This plate is the bottom of a square steel box that carries a wheeled indoor robot. Positions are from the box's centre, x toward the rear.

- It is joined all round to a 1.5 mm steel wall, 447 mm square inside with 23.5 mm corner radii.
- M12 caster stems pass at (-186, ±188).
- M6 bolts for the wheel mounts pass at x 122 and 178, y ±193 and ±211.
- Steel pads and a cross channel above it spread the wheel loads; gross mass is 75 kg.
- Motor leads pass at (135, ±150) through rubber grommets made for a 20 mm hole in 2 mm sheet.
- Equipment is screwed down from above with M4 at (-75 and -45, ±85), (2 and 74, ±87), (-85 and 75, 114 and 202) and (-200 and -130, -122 and 2). Nobody can hold a nut below.
- Wiped indoors; 50 a year.

The plate has to weld to a steel wall and carry many accurately placed holes, so I laser cut it from DC01. The grommets settle the thickness at 2 mm. Pads and channel take the bending at the wheels, so the sheet needn't be thicker for that.

The outline is 446.6 mm square with 23.3 mm corners. That leaves 0.2 mm a side, and the wall can be drawn up round it before welding.

Stem holes are 13 mm and bolt holes 6.6 mm, which gives the wheel mounts some play for alignment. The sixteen equipment points are 5.4 mm holes for self-clinching M4 nuts, pressed in from below. A screw then pulls its nut into the sheet, and no second spanner is needed. The plate stays flat, with no bends, and is powder coated together with the welded box.

The model, in build123d:

```python
"""Floor plate."""

from build123d import *

SHEET = 1.5
WELD_GAP = 0.2  # the wall is drawn up round the floor, and its seam closed last, which takes up what the cuts scatter
CLEAR = {2.5: 2.9, 3: 3.4, 4: 4.5, 6: 6.6, 12: 13}  # clearance holes
CLINCH = {3: (4.2, 6.3, 1.5), 4: (5.4, 7.9, 2)}  # self-clinching nuts: hole, body, height
GROMMET = {  # hole, panel, bore, flange, flange thickness
    "small": (8, 1.5, 5, 12, 1.8),
    "floor": (20, 2, 15, 25, 2),  # the motor's plugs pass through it
    "lidar": (30, 1.5, 24, 37, 2.2),
}


def corners(x, y, at=(0, 0)):
    """Four places, x and y to either side of a middle."""
    return [(at[0] + i * x, at[1] + k * y) for i in (-1, 1) for k in (-1, 1)]


BODY, BODY_R = 450, 25
FLOOR_T = 2
AXLE_X, TRACK = 205, 508
SHANK_START = -35
BLOCK_W = 34
BLOCK_Y = TRACK / 2 + SHANK_START - BLOCK_W / 2
BOLT_Y = 9
FLANGE_BOLT_X = -83
LONG_BOLT_X = -27
BLOCK_BOLTS = [(AXLE_X + x, side * BLOCK_Y + y) for x in (FLANGE_BOLT_X, LONG_BOLT_X) for side in (-1, 1) for y in (-BOLT_Y, BOLT_Y)]
MOTOR_GROMMET_AT = (135, 150)
CASTER_X = -186
CASTER_Y = 188
STEM_D = 12
BATTERY_X = -60
STRAP_SCREWS = corners(15, 85)
HEAT_PLATE_X = 38
HEAT_PLATE_SCREWS = corners(36, 87)
POWER_TRAY_AT = (-5, 158)
POWER_TRAY_SCREWS = corners(80, 44)
COMPUTER_TRAY_AT = (-165, -60)
COMPUTER_TRAY_SCREWS = corners(35, 62)


def shifted(places, at):
    return [(at[0] + x, at[1] + y) for x, y in places]


def holes(places, d):
    """Round holes in the sketch that is open."""
    with Locations(*places):
        Circle(d / 2, mode=Mode.SUBTRACT)


CASTERS = [(CASTER_X, -CASTER_Y), (CASTER_X, CASTER_Y)]
MOTOR_GROMMETS = [(MOTOR_GROMMET_AT[0], side * MOTOR_GROMMET_AT[1]) for side in (-1, 1)]
TRAY_SCREWS = shifted(POWER_TRAY_SCREWS, POWER_TRAY_AT) + shifted(COMPUTER_TRAY_SCREWS, COMPUTER_TRAY_AT)
FLOOR_NUTS = shifted(STRAP_SCREWS, (BATTERY_X, 0)) + shifted(HEAT_PLATE_SCREWS, (HEAT_PLATE_X, 0)) + TRAY_SCREWS
INSIDE, INSIDE_R = BODY - 2 * (SHEET + WELD_GAP), BODY_R - SHEET - WELD_GAP  # the floor's outline

with BuildPart() as floor:
    with BuildSketch():
        RectangleRounded(INSIDE, INSIDE, INSIDE_R)
        holes(CASTERS, CLEAR[STEM_D])
        holes(BLOCK_BOLTS, CLEAR[6])
        holes(MOTOR_GROMMETS, GROMMET["floor"][0])
        holes(FLOOR_NUTS, CLINCH[4][0])
    extrude(amount=FLOOR_T)

result = floor.part
```
